If a robot arm runs past the end of its travel, a lug on it strikes this stop. Each robot has three, so 3,600 a year.

The stop sits in a 20 mm H7 hole, 32 mm deep, in an iron casting. A 10 mm hole leads through from behind for a drift. The lug passes over the casting's face and can touch only what stands 10 to 20 mm out from it. A rubber sleeve with a 19.6 mm bore, 32 mm across and 19 mm long, goes over the exposed end.

When the drive leans on the stop with its full torque, that makes 12 kN, and the stop must stay straight. In a crash at full speed it may bend, but it must give way before the hole in the casting does, at 93 kN. A fitter then replaces it with hand tools. Oil mist and splashes reach it.

The pin has to be strong enough for the drive and weaker than its hole, so the steel matters as much as the diameter. C45 bar, untreated, does both.

With 12 kN at the middle of the contact, 15 mm out, the stress at the face of the casting is 12,000 × 15/785 = 230 MPa, below yield. In a crash the highest force comes with contact nearest the root, 10 mm out: 1,333 mm³ × 620 MPa/10 mm = 83 kN. The pin folds before the hole yields at 93 kN, if its bar is bought at no more than 690 MPa. A hardened pin would pass that limit.

It is a plain turned pin, 52 mm long: 32 in the hole and 20 outside, which covers the lug's full track and the sleeve. At 20.04 mm it presses into the hole and needs no screw, and it can be driven out from behind. Both ends have 1 mm chamfers to start the press fit and the sleeve. It is blackened against rust.

CAD program (build123d, mm):

```python
"""Stop pin."""

from dataclasses import dataclass
from math import radians, sin, tan
from build123d import *

X = Vector(1, 0, 0)
Z = Vector(0, 0, 1)
PRESS = 0.04  # on the diameter of a pressed pin or hub
STOP_PIN_D = 20
STOP_SOCKET = 32
BUFFER_H = 20


def frame(point, way, side=None):
    """A work plane at a point, with its normal along way."""
    return Plane(origin=point, z_dir=way, x_dir=side or (Z if abs(Vector(way).X) > 0.99 else X))


def put(point, way, spin=0):
    return frame(point, way).location * Rot(0, 0, spin)


def point_in(place, point):
    return (place * Pos(Vector(point))).position


def way_in(place, way):
    return point_in(place, way) - place.position


def rect(u0, u1, v0, v1, r=0):
    return [(u0, v0, r), (u1, v0, r), (u1, v1, r), (u0, v1, r)]


def rounded(corners):
    """Start, middle and end of the arc at each corner (u, v, radius)."""
    points, arcs = [Vector(c[0], c[1]) for c in corners], []
    for k, corner in enumerate(corners):
        here, radius = points[k], corner[2] if len(corner) > 2 else 0
        back, on = (points[k - 1] - here).normalized(), (points[(k + 1) % len(points)] - here).normalized()
        if not radius:
            arcs.append((here, None, here))
            continue
        half = radians(back.get_angle(on)) / 2
        arcs.append((here + back * (radius / tan(half)), here + (back + on).normalized() * (radius / sin(half) - radius),
                     here + on * (radius / tan(half))))
    return arcs


def outline(corners, plane=Plane.XY):
    arcs = rounded(corners)
    with BuildSketch(plane) as sketch:
        with BuildLine():
            for (start, middle, end), following in zip(arcs, arcs[1:] + arcs[:1]):
                if middle is not None:
                    ThreePointArc(start, middle, end)
                Line(end, following[0])
        make_face()
    return sketch.sketch


def turned(profile, place=Location()):
    """A profile of (radius, z, corner radius), revolved about z."""
    with BuildPart() as body:
        revolve(outline(profile, Plane(place * Plane.XZ.location)), Axis(place.position, way_in(place, Z)))
    return body.part


def rod(point, way, d, height):
    return turned(rect(0, d / 2, 0, height), put(point, way))


def stepped(steps, edge=0.5, inside=False, cones=()):
    """The contour (radius, z) of a shaft or bore given as steps (diameter, from, to), with its outer corners chamfered."""
    sign, points = -1 if inside else 1, []
    corner = lambda z: next((cone[1:] for cone in cones if abs(cone[0] - z) < 0.001), (edge, edge))
    for k, (d, z0, z1) in enumerate(steps):
        in_reach = not inside or d > 20
        rises = d and (k == 0 or in_reach and sign * (d - steps[k - 1][0]) > 2 * edge)
        falls = d and (k == len(steps) - 1 or in_reach and sign * (d - steps[k + 1][0]) > 2 * edge)
        (fall0, run0), (fall1, run1) = corner(z0), corner(z1)
        points += [(d / 2 - sign * fall0, z0), (d / 2, z0 + run0)] if rises else [(d / 2, z0)]
        points += [(d / 2, z1 - run1), (d / 2 - sign * fall1, z1)] if falls else [(d / 2, z1)]
    return points


@dataclass(frozen=True)
class Round:
    """A turned blank along z: steps (diameter, from, to) outside and in the bore; cones (z, fall, length) take a chamfer's place.

    Grooves (diameter, from, to) lie in the bore."""
    outside: list
    bore: list = ()
    edge: float = 0.4
    cones: list = ()
    grooves: list = ()

    def blank(self):
        bore = self.bore or [(0, self.outside[0][1], self.outside[-1][2])]
        body = turned(stepped(self.outside, self.edge, cones=self.cones) + stepped(bore, self.edge, inside=True)[::-1])
        return body - [rod(Z * z0, Z, d, z1 - z0) for d, z0, z1 in self.grooves] if self.grooves else body


STOP_PIN_BLANK = Round([(STOP_PIN_D + PRESS, -STOP_SOCKET, BUFFER_H)], edge=1)

result = STOP_PIN_BLANK.blank()
```
